The carriage moves a 34 kg circuit breaker 50 mm forward, from connected to isolated.

Connected position: x from the middle, y from the cradle's front edge, z from the rollers' tops.
- Rollers, 14 in diameter: x ±150 to 157; y 24, 69, 112.5, 268.5, 296.5.
- On each side, rails reach out to x 152.3 and drive links begin at 155.7.
- Pins with 8 mm spigots, each side (y, z): rails (54, 39.5), (98, 39.5); drive (243.4, -20.1); latch pivot (118, 99), with a 4 mm stop pin 16 from it, at (102.5, 103.1).
- A fixed stud, 8 round, at (153.5, 39.5) ends the travel. Leave 1.5 beyond connected, for the drive's overrun.
- From isolated, the rails slide 185 forward on their pins, and the breaker 73 further on the rails. The stud must then keep the carriage from tipping over the front rollers.
- The breaker's latch pins, 8 round, at (66, 99), leave forward.
- Across the middle, the racking gear in its path reaches up to z -15.5 and the breaker down to -3. Only the position dial's arm and the pin that lifts it, at y 147 to 156, stand higher, up to z -7.7; both drop below -15.5 before the carriage has moved 20.
- The drive's cross shaft, 16 round, runs through the planes of both sides at (165, -32).
- The drive pins push with 1.2 kN together.
- 2,000 a year.

Both sides must move together, so I make them one piece: two upright plates joined by a strap, laser-cut from 3 mm DC01, bent and zinc plated. The sheet fits the 3.4 between rails and links. The pin holes are drilled in line after bending, so the bends' scatter does not set them askew.

The plates' lower edges run on the rollers. Strap and drive lugs hang lower, so they must stay in the gap between the third and fourth rollers. The strap, 44 wide, stops 13.5 behind the third roller when isolated; the lugs stay 4.6 in front of the fourth and, when isolated, 7.4 behind the cross shaft. The strap lies at z -12 to -9, clear of gear and breaker. It reaches the dial's arm only after 27 of travel, when the arm has dropped.

A slot 8.2 high, with its end centres 51.5 apart, gives 50 of travel and 1.5 of overrun. With only 0.2 of play on the stud, it also holds the carriage down when the breaker hangs out in front. In front, the upper edge drops to z 94, 1 under the latch pins, so they can leave.

Each lug is 25 wide: 600 N x 15 mm / 313 mm³ = 29 MPa.

The part in OpenSCAD (millimetres):

```openscad
// Carriage, in the connected position. z = 0 lies 127 below the rollers' tops.

$fn = 96;

ROLLER_Z = 120;
ROLLER_D = 14;
STOP_STUD = [153.5, 166.5];
RACKING = 50;
CARRIAGE_X = [152.5, 155.5];
CARRIAGE_Z = [ROLLER_Z + ROLLER_D / 2, 203.5];
RAIL_PINS = [[54, STOP_STUD[1]], [98, STOP_STUD[1]]];
LATCH_PIVOT = [118, 226];
LATCH_STOP_R = 16;
LATCH_STOP_WAY = 165;
LATCH_PIN = [66, LATCH_PIVOT[1]];
CROSS_SHAFT = [165, 95];
RACKING_ARM = 34;
RACKING_LINK = 46;
RACKING_SLANT = 15;
ARM_PIN = polar(CROSS_SHAFT, RACKING_ARM, 0);
DRIVE_PIN = polar(ARM_PIN, RACKING_LINK, RACKING_SLANT);
OVERRUN = 1.5;  // the carriage runs on 0.7 as the drive's arms and links pass centre, and has room for this much

t = CARRIAGE_X[1] - CARRIAGE_X[0];
low = CARRIAGE_Z[0];
high = CARRIAGE_Z[1];
y = DRIVE_PIN[0];
z = DRIVE_PIN[1];
beam = [183, 227];
beam_z = 116.5;  // middle of the beam's sheet
neck = 122;
under_pin = LATCH_PIN[1] - 5;
lug = [[y - 13, neck], [y - 13, z - 11, 8], [y + 12, z - 11, 8], [y + 12, low, 2]];
eps = 1;

function polar(centre, radius, angle) = centre + radius * [cos(angle), sin(angle)];

function unit(v) = v / norm(v);

// The points of one corner, rounded if it has a radius.
function corner(before, here, after, radius) =
    radius == 0 ? [here] :
    let (
        a = unit(before - here),
        b = unit(after - here),
        half = acos(a * b) / 2,
        centre = here + unit(a + b) * radius / sin(half),
        from = here + a * radius / tan(half) - centre,
        start = atan2(from[1], from[0]),
        sweep = (180 - 2 * half) * sign(cross(-a, b)),
        steps = ceil($fn * abs(sweep) / 360)
    )
    [for (i = [0 : steps]) polar(centre, radius, start + sweep * i / steps)];

function flat(p) = [p[0], p[1]];

// A face through corners [u, v] or [u, v, radius].
module outline(points) {
    n = len(points);
    polygon([
        for (i = [0 : n - 1])
            each corner(flat(points[(i + n - 1) % n]), flat(points[i]), flat(points[(i + 1) % n]),
                        len(points[i]) > 2 ? points[i][2] : 0)
    ]);
}

// Two rounds and the tangents between them: a link, a lever or a slot.
module arm(a, radius_a, b, radius_b) {
    hull() {
        translate(a) circle(radius_a);
        translate(b) circle(radius_b);
    }
}

module holes(d, centres) {
    for (c = centres)
        translate(c) circle(d = d);
}

module side_plate() {
    linear_extrude(t)
        difference() {
            outline(concat(
                [[44, low + 2], [54, low], [beam[0], low], [beam[0], neck]],
                lug,
                [[280, low], [290, low + 2],
                 [290, high, 4], [140, high, 6], [130, 240, 6], [94, 240, 6],
                 [88, under_pin, 4], [44, under_pin, 4]]
            ));
            arm([STOP_STUD[0] - OVERRUN, STOP_STUD[1]], 4.1,
                [STOP_STUD[0] + RACKING, STOP_STUD[1]], 4.1);
            holes(8, concat(RAIL_PINS, [DRIVE_PIN, LATCH_PIVOT]));
            holes(4, [polar(LATCH_PIVOT, LATCH_STOP_R, LATCH_STOP_WAY)]);
        }
}

// Bent strip that joins the side plates; its ends run into them by eps.
module cross_beam() {
    inner = CARRIAGE_X[0];
    outer = CARRIAGE_X[1];
    top = neck + eps;
    translate([0, beam[1], 0])
        rotate([90, 0, 0])
            linear_extrude(beam[1] - beam[0])
                outline([
                    [-outer, top], [-outer, beam_z - t / 2, 2 * t],
                    [outer, beam_z - t / 2, 2 * t], [outer, top],
                    [inner, top], [inner, beam_z + t / 2, t],
                    [-inner, beam_z + t / 2, t], [-inner, top]
                ]);
}

module carriage() {
    union() {
        for (x = [CARRIAGE_X[0], -CARRIAGE_X[1]])
            translate([x, 0, 0])
                rotate([90, 0, 90])
                    side_plate();
        cross_beam();
    }
}

carriage();
```
